Each pivot bearing sits in a lug that is open on its inner side. This part closes that side: grease stays in, coolant stays out, and a fitter can regrease once a year.

From the lug's open face a 36 mm bore runs 14 mm deep to the bearing's seat. The end of a 20 mm pin stands 13 mm below the face and turns against the lug. The lug is 64 mm wide. An opposite lug with the same cover faces it 134 mm away, and the grease gun has to get in between. The nipple is a funnel type with an M6 thread 5 mm long.

There is no load but grease pressure. Volume: 4,000 a year, eight per machine.

This is a plug with a rim, so I turn it from free-cutting bar. At 4,000 a year the quick chip matters more than strength, as only grease presses on it.

The spigot is 36.06 mm across for the 36 mm bore, and the press fit holds it without screws. It goes 8 mm in and stops 5 mm short of the turning pin. A 0.3 mm undercut at its root lets the rim seat flat.

The rim is 54 mm across and 5 mm thick. It covers the joint, stays inside the lug's 64 mm and gives the nipple's thread its full 5 mm. I bore the spigot out to 30 mm. That leaves a 3 mm wall and a pocket of grease between nipple and bearing. The nipple sits in the middle, pointing into the gap where the gun comes.

The model, in build123d:

```python
"""Bearing cover. Pressed into the open side of an inner lug, it keeps the grease in and carries the nipple."""

from build123d import *

CAP_D = 54
COVER_BORE, COVER, COVER_SPIGOT = 36, 5, 8
CUT = Mode.SUBTRACT


def outline(points, corner=0):
    with BuildSketch(mode=Mode.PRIVATE) as sketch:
        with BuildLine():
            if corner:
                FilletPolyline(*points, radius=corner, close=True)
            else:
                Polyline(*points, close=True)
        make_face()
    return sketch.sketch


def rounds(places, d, low, high, mode=Mode.ADD, plane=Plane.XY):
    with Locations(*[plane.offset(low).location * Pos(*place) for place in places]):
        Cylinder(d / 2, high - low, align=(Align.CENTER, Align.CENTER, Align.MIN), mode=mode)


def holes(places, d, low, high, plane=Plane.XY):
    rounds(places, d, low, high, CUT, plane)


def turned(profile, mode=Mode.ADD):
    """A body of revolution about z, from (radius, z) points."""
    revolve(Plane.XZ * outline(profile), Axis.Z, mode=mode)


AXIS = [(0, 0)]
UNDERCUT = (2, 0.3)  # wide and deep, where the turned spigot meets the rim


def undercut(d, shoulder, way):
    """The corners of an undercut, from the shoulder on to a seat of that diameter."""
    wide, deep = UNDERCUT
    return [(d / 2 - deep, shoulder), (d / 2 - deep, shoulder + way * wide), (d / 2, shoulder + way * wide)]


COVER_HOLLOW_D, NIPPLE_THREAD = 30, 6

spigot, hollow = COVER_BORE / 2 + 0.03, COVER_HOLLOW_D / 2
with BuildPart() as cover:
    turned([(0, -COVER), (CAP_D / 2 - 1, -COVER), (CAP_D / 2, 1 - COVER), (CAP_D / 2, 0), *undercut(2 * spigot, 0, 1), (spigot, COVER_SPIGOT - 1), (spigot - 0.5, COVER_SPIGOT),
            (hollow, COVER_SPIGOT), (hollow, 0), (0, 0)])
    holes(AXIS, NIPPLE_THREAD, -COVER, 0)

result = cover.part
```
